One of a shear's cylinders is anchored at its rod end by a 25 mm pin that stands out from a frame plate. This part guards that end and carries the pin's front. The head gets set down on it, on stony ground.

Datum: the pin's axis at the frame plate's front face. The rod's eye is 25 mm wide, centred 38.5 mm forward, and pulls upward with up to 52 kN. The cylinder's tube, 73 mm in diameter, comes down from above to 32 mm over the pin.

Inboard, from 40 to 73 mm, a blade guide stands 35 mm off the plate. Outboard, the frame plate's edge slopes from 148 mm out at pin height to 134 mm out at its top, 105 mm up. An 8 mm rib stands 42 mm outboard, and a boss 25 mm long backs the front bearing. Nothing may reach beyond 95 mm forward. 60 a year.

The tube sets the depth. It needs 73 mm and 2 mm clear on each side, so the front sheet's inner face is 77 mm from the frame plate and its outer face 85 mm.

I fold the box from one piece of 8 mm S235, laser cut, with inside radii of 10 mm; that avoids long corner welds where stones strike. The front takes about half the pull. On the sheet alone 26 kN gives 26,000 / (25 x 8) = 130 MPa of bearing stress, and the boss spreads it further. The pin hole is reamed after welding, in line with the frame plate.

The outer wall leans with the frame plate's edge and is welded to it. The inner wall lies over the blade guide, so it stops 36 mm from the frame plate, 1 mm clear. The top stays open for the tube. Below the pin a tapering tongue bends back 22 mm over its 63 mm height.

The model, in OpenSCAD:

```openscad
/*
Right root box.
The origin lies on the pin's axis at the front sheet's outer face, 85 mm forward of the frame plate's front face.
x runs outboard, y back toward the frame plate, z up.
*/

$fn = 96;
eps = 0.01;

PIN_D = 25;
FRAME_FRONT = -240;
WING_TOP = 395;
RAM_X = 176;
ROD_PIN_Z = 290;
GUIDE_D = 35;
GUARD_T = 8;
GUARD_R = 10;
GUARD_Y = -325;
GUARD_IN = 121;
GUARD_TOP = 437;
GUARD_KNEE = 255;
GUARD_OUT_TOP = 298;
GUARD_OUT_FOOT = [318, 302];

outside = GUARD_R + GUARD_T;

lean = (GUARD_OUT_FOOT[0] - GUARD_OUT_TOP) / (GUARD_TOP - GUARD_OUT_FOOT[1]);
a = [GUARD_IN, GUARD_Y, GUARD_TOP];
b = [GUARD_IN, GUARD_Y, 296];
c = [178, GUARD_Y, GUARD_KNEE];
d = [268, GUARD_Y, GUARD_KNEE];
e = [GUARD_OUT_FOOT[0], GUARD_Y, GUARD_OUT_FOOT[1]];
f = [GUARD_OUT_TOP, GUARD_Y, GUARD_TOP];
inner_y = FRAME_FRONT - GUIDE_D - 1;
tongue_angle = atan2(22, GUARD_KNEE - 192);

// Distance from a sharp outside corner to the start of its bend
function setback(angle) = outside * tan(angle / 2);

// Strip of the face, in x and z, that a bend takes up
module bend_strip(start, end, angle) {
    v = end - start;
    translate([start[0], start[2]])
        rotate(atan2(v[2], v[0]))
            translate([-outside, -1])
                square([norm(v) + 2 * outside, setback(angle) + 1]);
}

// Bend and flat wall on the face's edge from start to end.
// The tips are the wall's free outside corners, from the start's side to the end's.
module flange(start, end, angle, tips) {
    v = end - start;
    length = norm(v);
    along = v / length;
    back = setback(angle);
    flat = [for (p = tips) let (w = p - start, s = w * along) [s, norm(w - s * along)]];
    tip = flat[len(flat) - 1];
    foot = [length, 0];
    first = flat[0] * back / flat[0][1];
    last = foot + (tip - foot) * back / tip[1];
    reach = max([for (p = flat) p[1]]) * [sin(angle), -cos(angle)];
    steps = ceil($fn * angle / 360);
    outer = [for (i = [0:steps]) let (t = angle * i / steps)
        [outside - outside * cos(t), back - outside * sin(t)]];
    inner = [for (i = [steps:-1:0]) let (t = angle * i / steps)
        [outside - GUARD_R * cos(t), back - GUARD_R * sin(t)]];

    translate(start)
        rotate([0, -atan2(v[2], v[0]), 0])
            intersection() {
                // bent section
                translate([-1, 0, 0])
                    rotate([90, 0, 90])
                        linear_extrude(length + 2)
                            polygon(concat(
                                [[0, back + eps]], outer,
                                [outer[steps] + reach, inner[0] + reach],
                                inner, [[GUARD_T, back + eps]]));
                // wall's outline
                rotate([angle - 90, 0, 0])
                    translate([0, 0, -1])
                        linear_extrude(outside + 3)
                            polygon(concat(
                                [[first[0], -outside], first], flat,
                                [last, [last[0], -outside]]));
            }
}

module face() {
    translate([0, GUARD_Y + GUARD_T, 0])
        rotate([90, 0, 0])
            linear_extrude(GUARD_T)
                difference() {
                    polygon([for (p = [a, b, c, d, [277, GUARD_Y, 287], e, f]) [p[0], p[2]]]);
                    bend_strip(a, b, 90);
                    bend_strip(e, f, 90);
                    bend_strip(c, d, tongue_angle);
                }
}

difference() {
    translate([-RAM_X, -GUARD_Y, -ROD_PIN_Z]) {
        face();
        // inner wall
        flange(a, b, 90, [
            [GUARD_IN, inner_y, GUARD_TOP],
            [GUARD_IN, inner_y, b[2]]]);
        // outer wall
        flange(e, f, 90, [
            [e[0], FRAME_FRONT, e[2]],
            [f[0] + lean * (GUARD_TOP - WING_TOP), FRAME_FRONT, WING_TOP],
            [f[0], GUARD_Y + 30, GUARD_TOP]]);
        // tongue
        flange(c, d, tongue_angle, [
            [238, GUARD_Y + 22, 192],
            [248, GUARD_Y + 22, 192]]);
    }
    translate([0, -1, 0])
        rotate([-90, 0, 0])
            cylinder(d = PIN_D, h = GUARD_T + 2);
}
```
